A plastic fan impeller, 68 mm across, is moulded round this hub, which joins it to a motor in a window cleaning robot. The motor's shaft is steel, plain, ground to 5 mm h6, and stands 7 mm out of a flat seat; there is no thread for a nut. The joint passes 0.022 N m at 25,000 rpm, must run true and must not creep when warm, and the impeller's boss round the hub is 12 mm across at its narrow end; 100,000 a year.

Plastic pressed straight on the shaft would creep and let go, so the grip has to be metal on metal. Aluminium is light at this speed and quick to turn. Turning and reaming in one set-up keep the bore true to the outside.

The bore is 4.97 mm, up to 0.03 mm tight on the shaft. Even at 0.01 mm the pressure is over 50 MPa; over π x 5 x 6 = 94 mm² and with a friction of 0.12 that holds some 560 N, or 1.4 N m, far above the motor's torque. At the tight end the aluminium yields at the bore, so the pressing force needs a test.

The hub is 9 mm across, which leaves 1.5 mm of plastic round it in the boss; a knurl on this face gives the plastic its hold. It is 6 mm long, so the shaft comes through by 1 mm. A 0.3 mm lead-in faces the motor and starts the press straight.

The part in CadQuery (millimetres):

```python
"""Impeller hub. Knurled outside, though drawn plain here, and moulded in; its reamed bore centres the impeller on the motor's ground shaft."""

import cadquery as cq

LEAD_IN = 0.3
HUB_D, HUB_L, HUB_PRESS = 9, 6, 0.03
FAN_SHAFT_D = 5

hub = cq.Workplane("XY").circle(HUB_D / 2).extrude(-HUB_L)

# A hole with a lead-in at its mouth.
hub = (
    hub.faces(">Z")
    .workplane()
    .hole(FAN_SHAFT_D - HUB_PRESS)
    .faces(">Z")
    .edges(cq.selectors.RadiusNthSelector(0))
    .chamfer(LEAD_IN)
)

result = hub
```
